400 a year of this one: the disc that couples a robot's roll spindle to its cast aluminium arm tube.

Take the spindle's front face as datum, forward positive. The spindle end is 118 mm across and has twelve M6 threads on 88 mm. The tube's root starts at 15 mm. It has a 120 mm recess 3 mm deep, eight M8 × 30 screws on 148 mm through a 14 mm flange with 1.6 mm washers, and a slot for a 6 mm dowel 74 mm above the axis. A fixed barrel, 184 mm across, ends 5 mm behind the datum and must not be touched. A fixed cable pipe, 30 mm, ends in the middle and needs steadying by a 34 mm plain bush.

An emergency stop bends the joint with 2,000 N m. On the left the rim carries a zero mark, a plate 16 × 30 mm on two M3 screws. On the right, level with the axis and 6 mm forward of the datum, it needs a 4 mm reamed hole: a two-pin gauge enters this and a like hole in the barrel when the roll axis stands at zero. Splashes and spatter outside.

This is a turned disc. C45 suits it because both screw rings depend on strong metal in little depth: 2,000 N m puts 4M/(nD) = 7.6 kN on the worst M6 and 6.8 kN on the worst M8.

At the back, a 3 mm deep recess of 118 mm centres it on the spindle. The rim round that recess ends 2 mm short of the barrel. At the front, a 120 mm spigot, 2.5 mm high, centres the tube. Between them the middle is dished to an 8 mm web, so the M6 heads lie below the tube's seat. The M8 threads go right through the 18 mm rim, and the screws use about 14 mm of that.

The outside is 180 mm. The bore takes the 34 mm bush as a press fit. A reamed hole holds the dowel. A flat milled on the left, with two M3 threads, seats the zero plate. A 4 mm reamed hole on the right, 5 mm deep, takes the gauge's pin. The holes are drilled in a jig, and the outside is painted.

CAD program (FreeCAD, mm):

```python
"""Roll flange."""

import math
import FreeCAD as App
import Part
from FreeCAD import Vector

LEAD = 0.5
PLAY = 0.04
PITCH = {3: 0.5, 4: 0.7, 5: 0.8, 6: 1, 8: 1.25, 10: 1.5, 12: 1.75, 16: 2, 20: 2.5}
TAP_DRILL = {3: 2.5, 4: 3.3, 5: 4.2, 6: 5, 8: 6.8, 10: 8.5, 12: 10.2, 16: 14, 20: 17.5}
CLEARANCE = {3: 3.4, 4: 4.5, 5: 5.5, 6: 6.6, 8: 9, 10: 11, 12: 13.5, 16: 17.5, 20: 22}
X, Z = Vector(1, 0, 0), Vector(0, 0, 1)


def polar(radius, angle):
    return radius * math.cos(math.radians(angle)), radius * math.sin(math.radians(angle))


def ring(z, circle, count, start=0):
    return [Vector(*polar(circle / 2, start + 360 * k / count), z) for k in range(count)]


def sunk(place, d, depth, way=Z):
    """A round hole that goes down from its place on a face that looks that way."""
    return Part.makeCylinder(d / 2, depth, place - way * depth, way)


def tapped(place, d, depth, way=Z):
    """A blind thread, with the tap drill running out below it."""
    return [sunk(place, d, depth, way), sunk(place, TAP_DRILL[d], depth + 2 * PITCH[d], way)]


def home(place, way):
    """Mastering holes, one in the skin on each side of a joint: a two-pin gauge enters both when the axis stands at 0."""
    return sunk(place + way, 4, 6, way)


def eased(profile, edge):
    """A profile of (radius, z), drawn anticlockwise, with its square outside corners chamfered."""
    points = [Vector(r, 0, z) for r, z in profile]
    out = []
    for a, b, c in zip(points[-1:] + points[:-1], points, points[1:] + points[:1]):
        u, v = b - a, c - b
        shortest = min(u.Length, v.Length)
        u.normalize()
        v.normalize()
        square = u.cross(v).y < -0.99 and shortest > 2 * edge
        out += [b - u * edge, b + v * edge] if square else [b]
    return out


def turned(profile, edge=LEAD):
    """A body of revolution about z."""
    points = eased(profile, edge)
    return Part.Face(Part.makePolygon(points + points[:1])).revolve(Vector(0, 0, 0), Z, 360)


R_SPINDLE_END = 235
TUBE_START = 250
TUBE_CIRCLE = 148
HOME_PLATE_T = 2
ROOT_R = 88
ROOT_SPIGOT = 120
R_PIPE_D = 30
R_PIPE_BUSH = (R_PIPE_D, 34, 12)
R_SPINDLE_D = 118
ROLL_FLANGE_T = TUBE_START - R_SPINDLE_END
ROLL_HOME_AT = Vector(88.5, 0, 241 - R_SPINDLE_END)
ROLL_FLANGE = [(R_PIPE_BUSH[1] / 2, 0), *[(R_SPINDLE_D / 2, z) for z in (0, -3)], (ROOT_R + 2, -3), (ROOT_R + 2, ROLL_FLANGE_T),
               *[((ROOT_SPIGOT - PLAY) / 2, ROLL_FLANGE_T + z) for z in (0, 2.5)], (52, ROLL_FLANGE_T + 2.5), (52, 8), (R_PIPE_BUSH[1] / 2, 8)]

ROLL_FLANGE_CUTS = [sunk(p, CLEARANCE[6], 8) for p in ring(8, 88, 12)]
ROLL_FLANGE_CUTS += [sunk(p, 8, ROLL_FLANGE_T + 3) for p in ring(ROLL_FLANGE_T, TUBE_CIRCLE, 8, 22.5)]
ROLL_FLANGE_CUTS.append(sunk(Vector(0, 74, ROLL_FLANGE_T), 6, 10))
for y in (-10, 10):
    ROLL_FLANGE_CUTS += tapped(ROLL_HOME_AT + Vector(0, y, 0), 3, 6 - HOME_PLATE_T + 2 * PITCH[3], X)
ROLL_FLANGE_CUTS.append(home(Vector(-ROOT_R - 2, 0, 241 - R_SPINDLE_END), Vector(-1, 0, 0)))
ROLL_FLANGE_FLAT = Part.makeBox(4, 42, 22, ROLL_HOME_AT - Vector(0, 21, 11))

flange = turned(ROLL_FLANGE)
result = flange.cut(ROLL_FLANGE_FLAT).cut(ROLL_FLANGE_CUTS)
Part.show(result)
```
